- Last gear of a toy robot's foot drive: turns the wheel axle.
- Datum: the axle's axis, z from the foot's middle plane.
- Pinion: acetal, 10 teeth, module 0.5, 20 degrees, profile shift +0.35. It lies 11.25 mm from the axle and spans z = 8.4 to 12.2. The reduction here is 3.5:1.
- A larger gear on the pinion's shaft ends at z = 8.4 and overlaps this one.
- The gear case's inner wall is at z = 13.4.
- Axle: 2 mm steel, knurled where the gear sits; the two must turn as one.
- Torque: 20 mN m in play, 90 mN m at a stall; about 180 rpm.
- Light grease, indoor dust, and it should run quietly.
- 200,000 a year, two per robot.

Ratio and centre distance set 35 teeth, and a profile shift of -0.35 matches the pinion's. Acetal runs quietly against the acetal pinion as long as it is greased; dry, the pair squeaks and wears.

At a stall the teeth carry 90 / 8.75 = 10 N. At a tooth's tip this load acts 1.04 mm above the root, which is 0.79 mm thick without its radii and 2.8 mm wide: 6 x 10 x 1.04 / (2.8 x 0.79 x 0.79) = 36 MPa. Acetal yields at about 65 MPa, but sharp corners at the roots could double the stress there and use up that margin. A radius of 0.15 mm holds the rise to about 1.4 times, or 1.4 x 36 = 50 MPa, and ends 0.08 mm below the reach of the pinion's tips.

- **Position:** the teeth span z = 9.2 to 12.0, inside the pinion's length and 0.8 mm clear of the larger gear.
- **Hub:** a 5 mm boss runs on to z = 13.2. It lengthens the grip on the axle to 4 mm and leaves 0.2 mm to the case.
- **Bore:** 1.97 mm, pressed on the knurl. Its grip at 90 mN m is to be tested.
- **Face:** a ring 1.2 mm deep thins the web to 1.6 mm, so hub and rim cool more evenly.

The pin gate lies near the hub, away from the teeth.

The part in CadQuery (millimetres):

```python
"""Axle gear. Z = 0 here is the face of the teeth that lies 9.2 mm from the foot's middle plane."""

import math
import cadquery as cq

module, backlash, shift = 0.5, 0.1, 0.35
stages = ((8, 32), (10, 36), (10, 35))  # pinion and wheel, from the motor on
shaft_d = 2
gear_z, gear_w = (2.2, 5.6, 9.2), 2.8
knurl_fit = 0.03
tooth_root_r = 0.15  # sharp roots could double the stress at a stall
case_depth = 14.8
case_wall = 1.4


def polar(r, angle):
    return r * math.cos(math.radians(angle)), r * math.sin(math.radians(angle))


def gear(teeth, profile_shift, width):
    """A spur gear of 20 degrees pressure angle, with a tooth on +X."""
    pitch, pressure = module * teeth / 2, math.radians(20)
    base, root, tip = pitch * math.cos(pressure), pitch + module * (profile_shift - 1.25), pitch + module * (1 + min(profile_shift, 0.15))
    involute = lambda a: math.tan(a) - a
    thickness = module * (math.pi / 2 + 2 * profile_shift * math.tan(pressure)) - backlash / 2
    half = lambda r: math.degrees(thickness / 2 / pitch + involute(pressure) - involute(math.acos(min(base / r, 1))))
    middle = (base + tip) / 2

    # The flanks run straight inward from the base circle to the root
    outline = cq.Workplane("XY").moveTo(*polar(root, -half(root)))
    for k in range(teeth):
        a, following = 360 * k / teeth, 360 * (k + 1) / teeth
        outline = (
            outline.lineTo(*polar(base, a - half(base)))
            .threePointArc(polar(middle, a - half(middle)), polar(tip, a - half(tip)))
            .lineTo(*polar(tip, a + half(tip)))
            .threePointArc(polar(middle, a + half(middle)), polar(base, a + half(base)))
            .lineTo(*polar(root, a + half(root)))
            .lineTo(*polar(root, following - half(root)))
        )
    return outline.close().extrude(width)


def make_axle_gear():
    teeth = stages[2][1]
    # The innermost edges, two to a gap, are the roots
    wheel = (
        gear(teeth, -shift, gear_w)
        .edges("|Z")
        .sort(lambda e: e.Center().Length)[:2 * teeth]
        .fillet(tooth_root_r)
    )
    hub = (
        cq.Workplane("XY", origin=(0, 0, gear_w))
        .circle(5 / 2)
        .extrude(case_depth - case_wall - gear_z[2] - 0.2 - gear_w, taper=1)
    )
    groove = (
        cq.Workplane("XZ")
        .polyline([(3.6, gear_w + 1), (3.7, gear_w - 1.2), (6.4, gear_w - 1.2), (6.5, gear_w + 1)])
        .close()
        .revolve(360, (0, 0), (0, 1))
    )
    bore = cq.Workplane("XY", origin=(0, 0, -1)).circle((shaft_d - knurl_fit) / 2).extrude(11)
    return wheel.union(hub).cut(groove).cut(bore)


result = make_axle_gear()
```
